- What it does: a small flat table on top of a research car's frame, for a keyboard or a radio antenna, and for the foot of a display.
- Datum: the car's middle; x outward, y along the car.
- It rests on two cross tubes, 40 wide, at y = ±313, with M5 threads at x = 345 and 480. A third tube runs under its outer side, from x = 503 to 543.
- A 2 mm side panel covers that tube's outer face.
- The display's foot has two M5 clearance holes at x = 368, y = -177 and 123. It may be wanted on either side of the car.
- Inboard, a mast rail's side lies at x = 143.
- Load: about 30 N from the display. Not a seat.
- Rain and sun; hands rest on it. 40 a year.

This is a light table held on three sides, so a flat sheet is enough. I take 3 mm 5052, which stands weather well, laser-cut and powder-coated.

It runs from x = 320 to 545 and over the full 666 mm of the frame. The outer edge ends flush with the side panel and covers its upper edge.

Taken as a strip between the cross tubes, it sags 3.5 mm under 30 N at mid-span. The outer tube makes the true figure smaller. A folded inner edge would stiffen it, but the load does not call for one.

Four 5.5 mm holes take the frame's screws. Both shelves carry the two holes for the display's foot. Turned half round, the same piece fits the other side and can take the display's foot there.

Hands rest on it, so the corners are rounded at 3 mm.

The part in build123d (millimetres):

```python
"""Shelf."""

from functools import cache
from build123d import *

CLEAR = {3: 3.4, 4: 4.5, 5: 5.5, 6: 6.6, 8: 9, 10: 11, 12: 13}  # ISO 273 clearance holes
BAY_X = 503
COVER_T = 3
SKIN_T = 2
POST = 40
CAGE_Y = 333
POST_Y = CAGE_Y - POST / 2
SHELF_X = 320
SHELF_SCREWS = (345, 480)
DISPLAY_Y = -27
DISPLAY_FOOT_SCREWS = (368, 150)
LOW = (Align.CENTER, Align.CENTER, Align.MIN)


def outline(plane, points):
    """A closed outline on a plane; a third number rounds that corner."""
    with BuildSketch() as shape:
        with BuildLine():
            Polyline(*dict.fromkeys(p[:2] for p in points), close=True)
        make_face()
        for x, y, r in [p for p in points if len(p) == 3]:
            fillet(shape.vertices().sort_by_distance((x, y, 0))[0], r)
    face = shape.face()
    return plane * (face if face.normal_at().Z > 0 else -face)


def oblong(x0, x1, y0, y1, r=0):
    return [(x, y, r) if r else (x, y) for x, y in ((x0, y0), (x1, y0), (x1, y1), (x0, y1))]


def grid(dx, dy, at=(0, 0)):
    return sorted({(at[0] + sx * dx / 2, at[1] + sy * dy / 2) for sx in (1, -1) for sy in (1, -1)})


def rods(plane, points, d, z0, z1, mode=Mode.ADD):
    """Round bosses from height z0 to z1 over the plane."""
    with Locations(*[plane.location * Pos(x, y, min(z0, z1)) for x, y in points]):
        Cylinder(d / 2, abs(z1 - z0), align=LOW, mode=mode)


def holes(plane, points, d, z0, z1):
    rods(plane, points, d, z0, z1, Mode.SUBTRACT)


def slab(plane, points, t, mode=Mode.ADD):
    extrude(outline(plane, points), t, dir=plane.z_dir, mode=mode)


@cache
def make_shelf():
    with BuildPart() as shelf:
        slab(Plane.XY, oblong(SHELF_X, BAY_X + POST + SKIN_T, -CAGE_Y, CAGE_Y, 3), COVER_T)
        holes(Plane.XY, [p for x in SHELF_SCREWS for p in grid(0, 2 * POST_Y, (x, 0))], CLEAR[5], 0, COVER_T)
        holes(Plane.XY, grid(0, 2 * DISPLAY_FOOT_SCREWS[1], (DISPLAY_FOOT_SCREWS[0], DISPLAY_Y)), CLEAR[5], 0, COVER_T)  # the display fits either shelf
    return shelf.part


result = make_shelf()
```
